This plate is the floor of a spraying drone's centre frame and ties four arms to four legs. Positions are from the aircraft's centre, x to the tail. The arms lie on the 45° diagonals; their clamps have M4 bolts 104 and 148 mm out, 23 mm either side of the arm line, and 5 mm pegs on it. Leg sockets below add M4 screws at (±45.6, ±120.9) and (±76.7, ±89.8). M3 fixings hold a power board at (±46, ±24) and a shell at 116 mm on both axes. A battery lead and its plug pass at (36, 0), in line with a 30 mm hole in the shell below, a loom grommet needs 22 mm at (82, 22), and aerial leads pass near (-72, ±8). A hard landing puts 2.4 kN into the plate's plane at each arm. The damp shell around it is 165 mm in inside radius; 1,000 are needed a year.

The arms' loads lie in the plane, so a flat sheet is enough for them. The leg sockets also bend it in a hard landing, and a drop test must show whether it stays flat. I use 2 mm 6061-T6, laser-cut and black anodised against the damp. At the outer bolt row about 66 mm of width remains between the holes, so 2.4 kN gives 2,400 / (66 x 2) = 18 MPa.

Four lobes reach 155 mm out to cover the clamps. Between them the edge draws in to 136 mm, and the corners stay inside the 165 mm shell. Bolt holes are 4.5 mm. The 5.1 mm peg holes are drilled after cutting, because they set where the arms sit, and so are the 4.2 mm holes for pressed-in M3 nuts and standoffs.

The battery lead gets a 32 mm hole, slightly wider than the shell's. Of two 44 mm openings, the one at (-80, 0) passes the aerial leads and the one at (-14, 0) saves weight.

CAD program (CadQuery, mm):

```python
"""Lower plate."""

import math
import cadquery as cq


def sin(degrees):
    return math.sin(math.radians(degrees))


def cos(degrees):
    return math.cos(math.radians(degrees))


CLEAR = {3: 3.4, 4: 4.5, 5: 5.5}
CLINCH_HOLE = 4.2
ARM_ANGLES = (225, 315, 45, 135)  # front left, rear left, rear right, front right
WELL_R = 124
PLATE_T = 2
PLATE_R = 155
PLATE_HALF = 32
PLATE_WAIST = 136
CLAMP_RS = (104, 148)
CLAMP_Y = 23
PEG_HOLE = 5.1
BOARD_HOLES = [(46, 24), (46, -24), (-46, 24), (-46, -24)]
MAIN_WAY, MAIN_GROMMET = (36, 0), (30, 14)  # the battery plug passes this hole
LOOM_WAY, LOOM_GROMMET = (82, 22), (22, 5.5)
LEG_X = 67


def circle_of(radius, count=4, start=0):
    return [(radius * cos(start + 360 * k / count), radius * sin(start + 360 * k / count)) for k in range(count)]


def turned_by(point, angle):
    return point[0] * cos(angle) - point[1] * sin(angle), point[0] * sin(angle) + point[1] * cos(angle)


def from_axis(vertex):
    return math.hypot(vertex.Center().x, vertex.Center().y)


CLAMP_BOLTS = [turned_by((r, y), a) for a in ARM_ANGLES for r in CLAMP_RS for y in (-CLAMP_Y, CLAMP_Y)]
SOCKET_BOLTS = [p for p in CLAMP_BOLTS if abs(p[1]) > abs(p[0])]  # these clamp bolts end in a leg socket
SOCKET_SCREWS = [(math.copysign(2 * LEG_X, x) - x, y) for x, y in SOCKET_BOLTS]
BELLY_WELLS = circle_of(WELL_R - 8)
CLAMP_PEGS = [turned_by((r, 0), a) for a in ARM_ANGLES for r in CLAMP_RS]


def plate_outline():
    lobe = [
        turned_by((PLATE_WAIST, 30), -45),
        (PLATE_R, -PLATE_HALF),
        (PLATE_R, PLATE_HALF),
        turned_by((PLATE_WAIST, -30), 45),
    ]
    points = [turned_by(p, angle) for angle in sorted(ARM_ANGLES) for p in lobe]
    # the lobe corners lie beyond 150 from the axis, the waist corners within
    return (
        cq.Sketch()
        .polygon([*points, points[0]])
        .vertices()
        .filter(lambda v: from_axis(v) > 150)
        .fillet(6)
        .reset()
        .vertices()
        .filter(lambda v: from_axis(v) < 150)
        .fillet(20)
        .reset()
    )


result = (
    cq.Workplane("XY")
    .placeSketch(plate_outline())
    .extrude(PLATE_T)
    .faces(">Z")
    .workplane(origin=(0, 0, 0))
    .pushPoints(CLAMP_BOLTS + SOCKET_SCREWS)
    .hole(CLEAR[4])
    .pushPoints(BELLY_WELLS + BOARD_HOLES)
    .hole(CLINCH_HOLE)
    .pushPoints(CLAMP_PEGS)
    .hole(PEG_HOLE)
    .pushPoints([MAIN_WAY])
    .hole(MAIN_GROMMET[0] + 2)
    .pushPoints([LOOM_WAY])
    .hole(LOOM_GROMMET[0])
    .pushPoints([(-14, 0), (-80, 0)])
    .hole(44)
)
```
